The fork of a robot car's caster swivels freely between two rings of eighteen 3 mm balls and holds the wheel, with 40 N up from the floor. From the mounting plate's top (z 0) and the swivel axis, the ball centres lie at radius 8.8 mm, at z −5.8 and −10.14; a fixed cone above bears on the upper balls from inside, a fixed cup of 11.5 mm radius reaches down to z −12.9 under the lower ones, and its neck, 6.1 mm in radius at z −8.5, passes through the fork. The wheel is 34.5 mm across and 22 mm over its hub, on an axle 19.5 mm behind the swivel at z −35.75 with a 5.85 mm shank and a 4.6 mm tail; screw heads hang to z −3.7 beyond radius 22 mm, and output is 10,000 a year.

A single pressing in 1.2 mm DC01 steel gives crown, races and legs without a weld, and case hardening lets the balls run on it.

The crown's floor is flat on both sides: the upper balls roll on its top and the lower ones against its underside. Outside the upper balls it rises in an 80° wall to a ridge at z −3.9, which takes side load and keeps the balls in. The 13.6 mm centre hole clears the neck by about 0.7 mm.

The legs are 22.6 mm apart inside, which leaves 0.3 mm each side of the hub. One axle hole is 6 mm and the other 4.75 mm, so the shank's shoulder stops against the far leg and riveting the tail cannot pull the legs together. The crown widens to 34 mm round the races, then narrows to 25 mm at the legs. Its nose droops over the wheel to a turned-down lip, which stiffens the edge.

CAD program (CadQuery, mm):

```python
"""Caster fork."""

import math
import cadquery as cq

DECK_T = 3
DECK_TOP = 61


def polar(radius, angle):
    return radius * math.cos(math.radians(angle)), radius * math.sin(math.radians(angle))


STANDOFF_L = 5
CASTER_H = DECK_TOP - DECK_T - STANDOFF_L
ROLLER_D = 34.5
TRAIL = 19.5
ROLLER_Z = ROLLER_D / 2 - CASTER_H
FORK_T, FORK_W, CROWN_D, CROWN_Z, CROWN_EDGE_R, WAIST_R = 1.2, 25, 34, -8.5, 2, 4
DROOP_Y, DROOP_ANGLE, DROOP_R = -16.5, 15, 10
LIP_Y, LIP_Z, LIP_R, LIP_ANGLE = -27, -13, 45, 65  # the crown's nose is round in plan, and turned down to this edge
LEG_END_R, LEG_LEAN, LEG_RAKE, SKIRT_H, SKIRT_R = 7.5, 8, 53, 5.5, 6
BALL_D = 3
RACE_R = 8.8
UPPER_BALL_Z = -5.8
BALL_PLAY = 0.02
GROOVE_R = BALL_D / 2 + BALL_PLAY
RIDGE_R, RIDGE_FOOT_R, RACE_WALL_ANGLE = 1.9, 0.7, 80
RIDGE_TOP = -3.9  # 2.1 from the plate's cone, and 2.3 with all play taken up, so the balls are captive
CROWN_HOLE_D = 13.6
AXLE_D = 5.85
AXLE_TAIL_D = 4.6
AXLE_HOLE_PLAY = 0.15


def tan(angle):
    return math.tan(math.radians(angle))


def outline(plane, corners, origin=(0, 0, 0)):
    """A closed line through corners (u, v) or (u, v, radius)."""
    points = [cq.Vector(c[0], c[1]) for c in corners]
    line, last = cq.Workplane(plane, origin=origin), None
    for k, (corner, p) in enumerate(zip(corners, points)):
        start = middle = end = p
        if len(corner) == 3:
            back, on = (points[k - 1] - p).normalized(), (points[(k + 1) % len(points)] - p).normalized()
            half = back.getAngle(on) / 2
            start, end = p + back * (corner[2] / math.tan(half)), p + on * (corner[2] / math.tan(half))
            middle = p + (back + on).normalized() * (corner[2] * (1 / math.sin(half) - 1))
        if last is None:
            line = line.moveTo(start.x, start.y)
        elif (start - last).Length > 1e-6:
            line = line.lineTo(start.x, start.y)
        if len(corner) == 3:
            line = line.threePointArc(middle, end)
        last = end
    return line.close()


def turned(corners, y=0):
    """Revolves the section through corners (r, z) or (r, z, radius) about an upright axis."""
    return outline("XZ", corners, (0, y, 0)).revolve(360, (0, 0, 0), (0, 1, 0))


def underside(corners, thickness):
    """The other face of a sheet whose top runs outward through corners."""
    points, other = [cq.Vector(c[0], c[1]) for c in corners], []
    ways = [(b - a).normalized() for a, b in zip(points, points[1:])]
    for corner, p, a, b in zip(corners, points, ways[:1] + ways, ways + ways[-1:]):
        q = p + cq.Vector(a.y + b.y, -a.x - b.x) * (thickness / (1 + a.dot(b)))
        other.append((q.x, q.y, *(r + math.copysign(thickness, a.cross(b).z) for r in corner[2:])))
    return other


def race_section():
    """Top face of the fork's crown: floor, ball groove, ridge, and down to the shoulder."""
    floor, wall = UPPER_BALL_Z - GROOVE_R, RACE_WALL_ANGLE
    out, down = polar(GROOVE_R + RIDGE_R, 90 - wall)
    centre = RACE_R + out + (RIDGE_TOP - RIDGE_R - UPPER_BALL_Z + down) / tan(wall)
    return [(0, floor), (RACE_R + GROOVE_R * tan(wall / 2), floor, GROOVE_R), (centre - RIDGE_R * tan(wall / 2), RIDGE_TOP, RIDGE_R), (centre + RIDGE_R, RIDGE_TOP, RIDGE_R),
            (centre + RIDGE_R, CROWN_Z, RIDGE_FOOT_R), (centre + RIDGE_R + RIDGE_FOOT_R, CROWN_Z)]


def fork_form(inset):
    """The solid that the fork's outside (inset 0) or its inside (inset FORK_T) wraps."""
    race = underside(race_section(), inset)
    droop = underside([(DROOP_Y - CROWN_D, CROWN_Z - CROWN_D * tan(DROOP_ANGLE)), (DROOP_Y, CROWN_Z, DROOP_R), (CROWN_D, CROWN_Z)], inset)
    lip = [(LIP_R - inset / math.sin(math.radians(LIP_ANGLE)) + (LIP_Z - z) / tan(LIP_ANGLE), z) for z in (0, -CASTER_H)]

    # the round crown runs into the straight sides through the waist's arcs
    crown_r, side = CROWN_D / 2 - inset, FORK_W / 2 - inset
    waist_x, reach = FORK_W / 2 + WAIST_R, CROWN_D / 2 + WAIST_R
    waist_y = -math.sqrt(reach**2 - waist_x**2)
    touch_x, touch_y = waist_x * crown_r / reach, waist_y * crown_r / reach
    form = (
        cq.Workplane("XY")
        .moveTo(-side, -2 * TRAIL)
        .lineTo(side, -2 * TRAIL)
        .lineTo(side, waist_y)
        .tangentArcPoint((touch_x, touch_y), relative=False)
        .threePointArc((0, crown_r), (-touch_x, touch_y))
        .tangentArcPoint((-side, waist_y), relative=False)
        .close()
        .extrude(-CASTER_H)
    )
    # the crown droops over the wheel
    form = form.cut(outline("YZ", [*droop, (CROWN_D, 0), (droop[0][0], 0)]).extrude(CROWN_D, both=True))
    form = form.cut(turned([*lip, (lip[-1][0], 0)], LIP_Y + LIP_R))
    form = (
        form.edges()
        .filter(lambda e: e.BoundingBox().zmin > -CASTER_H + 1 and e.Center().y > -1.9 * TRAIL)
        .fillet(CROWN_EDGE_R - inset)
    )
    return form.union(turned([*race, (race[-1][0], race[-1][1] - 0.5), (0, race[-1][1] - 0.5)]))


def leg_front(z):
    """y of the legs' front edge."""
    return -TRAIL - LEG_END_R / math.cos(math.radians(LEG_LEAN)) + (z - ROLLER_Z) * tan(LEG_LEAN)


def leg_back(z):
    """y of the legs' raked rear edge."""
    return -TRAIL + LEG_END_R / math.sin(math.radians(LEG_RAKE)) + (z - ROLLER_Z) / tan(LEG_RAKE)


SKIRT_Z = CROWN_Z - SKIRT_H

tip = ROLLER_Z - (leg_back(ROLLER_Z) - leg_front(ROLLER_Z)) / (1 / tan(LEG_RAKE) - tan(LEG_LEAN))
# the outline of lip, legs and skirt
fork = outline("YZ", [(-CROWN_D, 0), (-CROWN_D, LIP_Z), (leg_front(LIP_Z), LIP_Z), (leg_front(tip), tip, LEG_END_R), (leg_back(SKIRT_Z), SKIRT_Z, SKIRT_R), (CROWN_D, SKIRT_Z), (CROWN_D, 0)]).extrude(CROWN_D, both=True)
fork = fork.intersect(fork_form(0)).cut(fork_form(FORK_T))
fork = fork.cut(cq.Workplane("XY").circle(CROWN_HOLE_D / 2).extrude(-CASTER_H))
for way, d in ((-1, AXLE_D), (1, AXLE_TAIL_D)):
    fork = fork.cut(cq.Workplane("YZ").moveTo(-TRAIL, ROLLER_Z).circle((d + AXLE_HOLE_PLAY) / 2).extrude(way * FORK_W))

result = fork
```
